Background: a 9.7 mm motor has three fine winding ends that must reach three flexible leads. A small part between the motor's base and its spinning bell makes the connection. Sizes are in mm from the motor's axis and the ledge that the part rests on.

1. The neck through it is 3.5 in diameter, with a flat 1.5 from the axis on the -x side. It must fix the part's angle.
2. The base has screw lobes at 0°, 120° and 240°, reaching 4.7 radius just below the ledge.
3. The bell is 4.85 in radius; its lower edge and the coils both end 1.25 above the ledge.
4. Three leads with 0.8 insulation leave toward -x, carrying 5 A each.
5. Soldering is from below, after the stator is on.
6. Quantity: 40,000 a year.

The job is to carry three currents outward through a 1.25 mm gap under a spinning bell. A printed board in FR4 does it, with copper for the paths and a routed outline. At 0.8 mm thick it leaves 0.45 mm below the bell and coils.

The centre hole is 3.6 mm with a flat 1.55 mm from the axis, so the board fits the neck at one angle only. Three 0.8 mm holes for the winding lie at 3.25 mm radius and at 60°, 180° and 300°. Those are the gaps between the lobes, where an iron reaches them from below.

The ring is 9.4 mm across. A tab 5.4 mm wide extends to 7.0 mm from the axis and carries three lead holes at 1.5 mm pitch. Their edges start 5.5 mm out, so the holes lie 0.65 mm outside the bell. The tab's corners are rounded, and it blends into the ring with 0.6 mm fillets.

CAD program (build123d, mm):

```python
"""Terminal board."""

import math
from build123d import *

NECK_D = 3.5
NECK_FLAT = 1.5
TERMINAL_D, TERMINAL_T, TERMINAL_TAB, TERMINAL_TAB_W, TERMINAL_PITCH, LEAD_HOLE, WINDING_HOLE = 9.4, 0.8, 7.0, 5.4, 1.5, 0.8, 0.8
LEAD_PADS = [(-5.9, k * TERMINAL_PITCH) for k in (-1, 0, 1)]  # on the tab, outside the bell
WINDING_R, WINDING_ENDS = 3.25, (300, 180, 60)  # one in each gap between the base's lobes, where the iron reaches it from below


def polar(radius, degrees):
    return radius * math.cos(math.radians(degrees)), radius * math.sin(math.radians(degrees))


def terminal_plan():
    with BuildSketch(mode=Mode.PRIVATE) as plan:
        Circle(TERMINAL_D / 2)
        RectangleRounded(TERMINAL_TAB, TERMINAL_TAB_W, 0.8, align=(Align.MAX, Align.CENTER))
        fillet([v for v in plan.vertices() if v.X < 0 and abs(math.hypot(v.X, v.Y) - TERMINAL_D / 2) < 0.01], 0.6)
        with BuildSketch(mode=Mode.SUBTRACT):
            Circle((NECK_D + 0.1) / 2)
            with Locations((-NECK_FLAT - 0.05, 0)):
                Rectangle(1, NECK_D, align=(Align.MAX, Align.CENTER), mode=Mode.SUBTRACT)
    return plan.sketch


with BuildPart() as board:
    with BuildSketch():
        add(terminal_plan())
        with Locations(*LEAD_PADS):
            Circle(LEAD_HOLE / 2, mode=Mode.SUBTRACT)
        with Locations(*[polar(WINDING_R, end) for end in WINDING_ENDS]):
            Circle(WINDING_HOLE / 2, mode=Mode.SUBTRACT)
    extrude(amount=TERMINAL_T)

result = board.part
```
